A 380 kg station is lifted by fork truck from either side. Two of these guide the forks through its hollow base beam, so the need is 300 a year.

- Forks: up to 120 mm wide and 45 mm thick.
- Base beam: 380 mm wide, with 3 mm side walls that are cut out for this piece and welded to it. Its floor's upper face is 25 mm above the ground.
- Sensor cables run lengthwise inside the beam, over this piece, and the forks must not touch them.
- Outside the beam the forks pass under a pallet rail whose underside is 110 mm above the ground.
- Load: half the station, 1.9 kN, lifted from inside against the top.
- Welded and coated with the base; wet floors.

Bare slots in the beam would carry the lift, but fork tips could then reach the cables, and the cut walls would stay weak. A closed tube right through solves both.

Rectangular tube of S235, 140 x 70 x 3 mm, leaves 134 x 64 mm inside. A 120 x 45 fork has 14 mm to spare in width and 19 mm in height. The height is limited by the pallet rail, since a roof above 110 mm would gain nothing: the fork has to pass under the rail first. The forks lift close beneath the beam's two side walls, so the 1.9 kN goes into them directly.

The tube is 400 mm long. It stands 10 mm out of the 380 mm beam on each side, which gives room for a fillet weld all round. It is stock tube, sawn square, with no other work.

The part in CadQuery (millimetres):

```python
"""Fork pocket."""

import cadquery as cq

FORK = dict(wide=140, high=70, wall=3, corner=6, length=400)


def make_fork_pocket(wide, high, wall, corner, length):
    """A truck's fork comes in from either side, under the pallet rail.

    Drawn on end: z runs along the tube, which lies across the beam, and y is its height there.
    """
    bore = (
        cq.Workplane("XY")
        .rect(wide - 2 * wall, high - 2 * wall)
        .extrude(length)
        .edges("|Z")
        .fillet(corner - wall)
    )
    return (
        cq.Workplane("XY")
        .rect(wide, high)
        .extrude(length)
        .edges("|Z")
        .fillet(corner)
        .cut(bore)
    )


result = make_fork_pocket(**FORK)
```
